A camera plate on a drone is propped by two links that fold at a knee. This is the one that hangs from the plate. Datum: its upper pivot.

- Upper pivot: M4 screw, 12 mm below the plate's underside.
- Knee: M4 pivot, 46 mm away. The mating link there has six tapped M3 holes, 7.5 mm from the knee, every 36 degrees from 0 to 180, counted downward from the side away from the upper pivot when folded. One M3 screw must lock the knee in steps of 9 degrees up to 72, and of at most 27 up to 144.
- The locked knee bears 2.9 N m.
- At full tilt this link stands 42 degrees from the plate, and must then stop against it.
- Folded, the link lies parallel to the plate. Flat camera screw heads hang up to 5 mm below the plate, and a fixed stud 27 mm from the upper pivot ends 2.5 mm below the pivot line. A fixed surface lies 12 mm below that line.
- Yearly need: 50.

The knee's 2.9 N m sizes this link. Its arm is 5.5 mm deep and 3 mm thick. Beside the knee lobe it sees 2.2 N m, or about 146 MPa, and 6061-T6 yields at 240 MPa. Laser cutting gives the outline, and the holes are drilled.

The arm can't be much deeper. Its straight back leaves 6.5 mm under the plate for screw heads, and its lower edge lies on the pivot line, 2.5 mm over the stud.

Four plain 3.2 mm holes at 45 degree steps sit round the knee. Against tapped holes at 36 degrees they line up every 9 degrees up to 72, then at 90, 99, 108, 135 and 144. An 11 mm lobe leaves 1.9 mm of metal outside them.

Behind the upper pivot a rounded heel sticks out, its centre 11.2 mm from the pivot and its radius 2.5 mm. When the link has swung 42 degrees from the plate, the heel meets the underside and ends the travel. A fan below the pivot backs it up.

CAD program (CadQuery, mm):

```python
"""Upper stay. From the eye, its upper pivot, to the knee; the heel of its fan meets the plate at full tilt."""

import math
import cadquery as cq

RING_T = 4
GUARD_T = 2
STANDOFF_L = 37
SPACER_L = 12
M3_HOLE = 3.2
M4_HOLE = 4.2
LEG_H = 38
Z_LOWER = LEG_H + RING_T
Z_GUARD = Z_LOWER + STANDOFF_L
Z_UPPER = Z_GUARD + GUARD_T + STANDOFF_L
Z_DECK = Z_UPPER - SPACER_L
SUB_T = 3
GEL_UNDER = 3.5
Z_SUB = Z_DECK + GEL_UNDER
BLOCK_W, BLOCK_AXIS = 10, 12
Z_PIVOT = Z_SUB + SUB_T + BLOCK_AXIS
PIVOT_X = 16.5
FOOT_X = -70
EYE_REACH = 96.5
TILT_MAX = 50
UPPER_STAY_T = 3
LOWER_STAY_L = 36
STAY_W = 5.5
HEEL_R = 2.5
SKIRT = (2, -7)
FAN_L = 20
UPPER_STAY_L = LOWER_STAY_L + FOOT_X - (PIVOT_X - EYE_REACH)
INDEX_R = 7.5
LOBE_R = 11
UPPER_INDEX = range(0, 136, 45)


def polar(r, angle, x=0, y=0):
    return x + r * math.cos(math.radians(angle)), y + r * math.sin(math.radians(angle))


def stay_pose(tilt):
    """The eye under the camera plate and the knee, as (x, z), at that tilt."""
    eye = polar(EYE_REACH, 180 - tilt, PIVOT_X, Z_PIVOT)
    span = math.dist(eye, (FOOT_X, Z_PIVOT))
    at_foot = math.degrees(math.acos(max((LOWER_STAY_L**2 + span**2 - UPPER_STAY_L**2) / (2 * LOWER_STAY_L * span), -1)))
    return eye, polar(LOWER_STAY_L, heading((FOOT_X, Z_PIVOT), eye) - at_foot, FOOT_X, Z_PIVOT)


def heading(a, b):
    return math.degrees(math.atan2(b[1] - a[1], b[0] - a[0]))


TOP_SWING = math.radians(-heading(*stay_pose(TILT_MAX)) - TILT_MAX)  # between the upper stay and the plate
HEEL_L = (BLOCK_AXIS - HEEL_R - (STAY_W - HEEL_R) * math.cos(TOP_SWING)) / math.sin(TOP_SWING)  # the high stop


def stay_blank(length, thickness):
    """A stay's boss, its arm and the lobe round its knee, under one straight back."""
    half_back = math.sqrt(LOBE_R**2 - STAY_W**2)
    lobe = (
        cq.Workplane("XY")
        .moveTo(length + half_back, STAY_W)
        .threePointArc((length, -LOBE_R), (length - half_back, STAY_W))
        .close()
        .extrude(thickness)
    )
    arm = cq.Workplane("XY").rect(length, STAY_W, centered=False).extrude(thickness)
    boss = cq.Workplane("XY").circle(BLOCK_W / 2).extrude(thickness)
    return lobe.union(arm).union(boss)


def index_holes(length, angles):
    return [polar(INDEX_R, -angle, length) for angle in angles]


fan = (
    cq.Workplane("XY")
    .polyline([(-HEEL_L, STAY_W - HEEL_R), SKIRT, (FAN_L, STAY_W - HEEL_R)])
    .close()
    .offset2D(HEEL_R)
    .extrude(UPPER_STAY_T)
)

stay = (
    stay_blank(UPPER_STAY_L, UPPER_STAY_T)
    .union(fan)
    # both ends of the arm's underside, and the end of the back
    .edges("|Z")
    .filter(lambda e: abs(e.Center().y) < 1e-3 or e.Center().x > UPPER_STAY_L + 1)
    .fillet(1.5)
    .faces(">Z")
    .workplane(origin=(0, 0, 0))
    .pushPoints([(0, 0), (UPPER_STAY_L, 0)])
    .hole(M4_HOLE)
    .faces(">Z")
    .workplane(origin=(0, 0, 0))
    .pushPoints(index_holes(UPPER_STAY_L, UPPER_INDEX))
    .hole(M3_HOLE)
)

result = stay
```
